The palm of a cast 25 Shore A silicone hand needs an insert, ten a year, since the shop moulds no wall over 20 mm; it must bond to the pour and bend with it under 1 N m at the wrist. From the wrist's middle on the back plane (x to the thumb, y to the fingers, z to the palm), the palm is 23 to 36 mm thick, the little finger's edge is raised 12 mm, and the thumb's ball rises to z 58 at x 37, y 59. Mould pins of 2.4 mm end at z 15.5 from the back, at (4, 46) and (5.5, 71), and at z 16.5 from the palm, at (−7, 50.5); 1.2 mm leads pass them at z 7.5, 9 and 19 and block mid-depth from x −9 to 8 below y 30, and to x 25 below y 24.

To bond and bend with the palm, the core is the same 25 Shore A silicone, moulded without release agent.

It is a bent plate, 5 mm thick measured along z. Its flat middle lies from z 11.5 to 16.5, between the leads above and below. Past x −11 and x 10 it climbs at 36°, because the little finger's edge and the ball of the thumb rise there; a flat plate would leave over 40 mm of silicone above it in the ball.

Two blind holes, 4 mm deep, sit on the back pins. Their 1 mm floors rest on the pin ends and set the height. The palm pin only meets the upper face, so nothing has to find a hole as the mould shuts.

Toward the wrist the outline steps back to y 31 in the middle and y 25 on the thumb's side, clear of the leads; on the little finger's side a leg runs down to y 10. Outline corners have a 3 mm radius.

The core alone would leave the wrist below y 25 solid up to 36 mm thick, 16 mm too much, and the palm behind the index and middle fingers, beside the core, up to 25 mm thick, 5 mm too much. So three loose plates of the same silicone go with it, inside the skin and clear of the leads and the other pins: two in the wrist, at z 4 to 9 and z 27 to 32, with 18 mm between them, and one behind those fingers, at z 4 to 7, with at most 19 mm above it.

Each plate sits on two pins of its own, in blind holes with 1 mm floors, and is put on them before the leads are tied. The upper wrist plate hangs in the palm half of the mould; a drop of silicone in its holes, cured before the mould shuts, holds its 2 g.

Leads pass between the plates and the core, so each plate is moulded as a piece of its own, and the model below is the core alone. The hand body's designer is asked for the plates, with corners of 3 mm radius:
- two for the wrist, 5 mm thick, from x −3 to 15 and y 8 to 26, with holes 4 mm deep;
- one for behind the fingers, 3 mm thick, with holes 2 mm deep and its outline through (10, 70), (22, 70), (26, 80), (26, 86), (17, 88), (13, 95), (7, 95), (3, 90) and (3, 80).

The same designer is asked for room for them in the body and for their six pins of 2.4 mm: at (2, 12) and (10, 22), from the back to z 8 and from the palm to z 28, and at (8, 88) and (20, 78), from the back to z 6.

The model, in FreeCAD:

```python
"""Palm core. Silicone of 25 Shore A, with two blind holes for the posts that carry it."""

import math

import FreeCAD as App
import Part
from FreeCAD import Vector

CORE_Z, CORE_T, CORE_KNEES, CORE_RISE, CORE_CORNER, CORE_REACH = 14, 5, (-11, 10), 36, 3, 120
CORE_OUTLINE = [(-18, 10), (-10, 10), (-10, 31), (9, 31), (9, 25), (23, 25), (47, 58), (42, 66), (22, 60), (10, 60), (10, 76), (1, 79), (-2, 96),
                (-14, 96), (-21, 60), (-21, 35)]
POST_D = 2.4
POST_L = 20
CORE_POSTS, CORE_FLOOR = [(4, 46), (5.5, 71)], 1
UP = Vector(0, 0, 1)


def rounded_outline(points, radius):
    """A closed face with all its corners rounded."""
    corners = [Vector(x, y, 0) for x, y in points]
    arcs = []
    for i, corner in enumerate(corners):
        back = (corners[i - 1] - corner).normalize()
        ahead = (corners[(i + 1) % len(corners)] - corner).normalize()
        half = back.getAngle(ahead) / 2
        reach = radius / math.tan(half)
        middle = (back + ahead).normalize() * (radius / math.sin(half) - radius)
        arcs.append((corner + back * reach, corner + middle, corner + ahead * reach))
    edges = []
    for i, (start, middle, end) in enumerate(arcs):
        edges.append(Part.Arc(start, middle, end).toShape())
        following = arcs[(i + 1) % len(arcs)][0]
        if (following - end).Length > 1e-6:  # the two arcs of the short step meet without a straight
            edges.append(Part.LineSegment(end, following).toShape())
    return Part.Face(Part.Wire(edges))


def core_layer(under, over):
    """All that lies between two heights above the core's bent middle surface."""
    (left, right), edge = CORE_KNEES, CORE_Z + CORE_REACH * math.tan(math.radians(CORE_RISE))
    middle = [(left - CORE_REACH, edge), (left, CORE_Z), (right, CORE_Z), (right + CORE_REACH, edge)]
    points = [Vector(x, -CORE_REACH, z + under) for x, z in middle]
    points += [Vector(x, -CORE_REACH, z + over) for x, z in middle[::-1]]
    return Part.Face(Part.makePolygon(points + points[:1])).extrude(Vector(0, 2 * CORE_REACH, 0))


def core_blank():
    blank = rounded_outline(CORE_OUTLINE, CORE_CORNER).extrude(UP * CORE_REACH)
    return blank.common(core_layer(-CORE_T / 2, CORE_T / 2))


def posts():
    """The mould's posts that leave their holes in the core's underside."""
    top = CORE_Z + CORE_T / 2 - CORE_FLOOR
    return [Part.makeCylinder(POST_D / 2, POST_L, Vector(x, y, top), -UP) for x, y in CORE_POSTS]


core = core_blank()
for post in posts():
    core = core.cut(post)

result = core
Part.show(result)
```
